At the tip of a robot's tracked arm runs a roller, and this is the fixed axle inside it. Zero is the middle between the arm's two plates.

- The plates' inner faces are at ±18.15. Each has a slot 9 wide along the arm, and an M8 screw from outside must clamp the axle there after the track is tensioned.
- Two bearings 6002 (15 × 32 × 9) lie from 4.15 to 13.15 on either side. Their inner rings stand still and need a stop toward the middle.
- Spacers, bore 15.5, fill the rest out to the plates. A yoke pushes on them to tension the track.
- Between the bearings the roller's bore is 23 mm.
- Radial load 1.8 kN, when the robot lifts itself on one tip.
- Mud and water, no painting afterwards.
- 240 a year.

Stainless 303 turns easily and needs no coating on its bearing seats, which suits a small wet axle. Both ends are turned and tapped in a collet.

The length is 36.3 mm, the full distance between the plates, so the screws clamp plate against axle and the slot stays free for tensioning. The ends are 15.012 mm, a light press in the bearings. Between them a collar of 19 mm, 8.3 long, stops both inner rings and clears the roller's bore by 2 mm.

Each end has an M8 thread 11.7 deep. The drilled points stop just short of each other, so this is as deep as the length allows.

Half of 1.8 kN acts 7 mm from the middle of each spacer: 900 × 7 = 6.3 N m. With the thread taken out, the 15 mm section sees about 21 MPa.

The part in build123d (millimetres):

```python
"""Tip axle."""

from dataclasses import dataclass
from functools import cache
from math import radians, tan
from build123d import *

PITCH = {3: 0.5, 4: 0.7, 5: 0.8, 6: 1, 8: 1.25, 10: 1.5, 12: 1.75, 16: 2}
TAP_DRILL = {3: 2.5, 4: 3.3, 5: 4.2, 6: 5, 8: 6.8, 10: 8.5, 12: 10.2, 16: 14}
CLEARANCE = {3: 3.4, 4: 4.5, 5: 5.5, 6: 6.6, 8: 9, 10: 11, 12: 13.5, 16: 17.5}
BEARINGS = {"6002": (15, 32, 9), "6818": (90, 115, 13), "7001": (12, 28, 8), "7205": (25, 52, 15), "32008": (40, 68, 19)}
SUNK_HEAD = 2.24  # ISO 10642, in diameters
FLIP = Rot(180, 0, 0)
TIGHT = 0.012


@dataclass
class Holes:
    """Equal holes, each running down the -z of its place. kind: through, sunk (countersunk for a screw d), flat (bottomed), pointed (as drilled), tapped (through) or blind (tapped)."""

    places: list
    d: float
    depth: float
    kind: str = "through"
    reamed: bool = False

    @property
    def drill_depth(self):
        return self.depth + 3 * PITCH[self.d] if self.kind == "blind" else self.depth


def end_taps(length, thread, depth):
    return Holes([Pos(0, 0, length / 2), Pos(0, 0, -length / 2) * FLIP], thread, depth, "blind")


def roller_axle_rows(length, seat):
    return [(0, -length / 2), (15 + TIGHT, -length / 2, 0.5), (15 + TIGHT, -seat), (19, -seat), (19, seat), (15 + TIGHT, seat), (15 + TIGHT, length / 2, 0.5), (0, length / 2)]


PLATE_GAP = 36.3
FRAME_GAP = 60
ROLLER_SEAT = 16
SPACER_L = FRAME_GAP / 2 - ROLLER_SEAT - BEARINGS["6002"][2]
TIP_SEAT = PLATE_GAP / 2 - SPACER_L - BEARINGS["6002"][2]
TIP_AXLE = roller_axle_rows(PLATE_GAP, TIP_SEAT), end_taps(PLATE_GAP, 8, 11.7)


def chamfered(rows):
    """(radius, z) points of a section, its chamfers cut."""
    points = []
    for k, (d, z, *size) in enumerate(rows):
        here = Vector(d / 2, z)
        for other in (rows[k - 1], rows[(k + 1) % len(rows)]) if size else ():
            corner = here + (Vector(other[0] / 2, other[1]) - here).normalized() * size[0]
            points.append((corner.X, corner.Y))
        if not size:
            points.append((d / 2, z))
    return points


def shape_of(points, plane=Plane.XY):
    with BuildSketch(plane) as sketch:
        with BuildLine():
            Polyline(*points, close=True)
        make_face()
    return sketch.sketch


def section(rows):
    return shape_of(chamfered(rows), Plane.XZ)


@cache
def cutter(d, depth, kind):
    """The room that one hole takes."""
    rows = [(0, 1), (d, 1), (d, -depth), (0, -depth)]
    if kind == "pointed":
        rows[-1] = (0, -depth - d / 2 / tan(radians(59)))
    if kind == "sunk":
        head, clear = SUNK_HEAD * d + 0.1, CLEARANCE[d]
        rows[1:3] = [(head, 1), (head, 0), (clear, (clear - head) / 2), (clear, -depth)]
    if kind == "blind":
        core, end = TAP_DRILL[d], -depth - 3 * PITCH[d]
        rows[-1:] = [(core, -depth), (core, end), (0, end - core / 2 / tan(radians(59)))]
    return Solid.revolve(section(rows).face(), 360, Axis.Z)


def drill(*sets):
    for holes in sets:
        add([place * cutter(holes.d, holes.depth, holes.kind) for place in holes.places], mode=Mode.SUBTRACT)


def turned(rows, *holes):
    """A piece that is only turned and drilled."""
    with BuildPart() as piece:
        revolve(section(rows), Axis.Z)
        drill(*holes)
    return piece.part


result = turned(*TIP_AXLE)
```
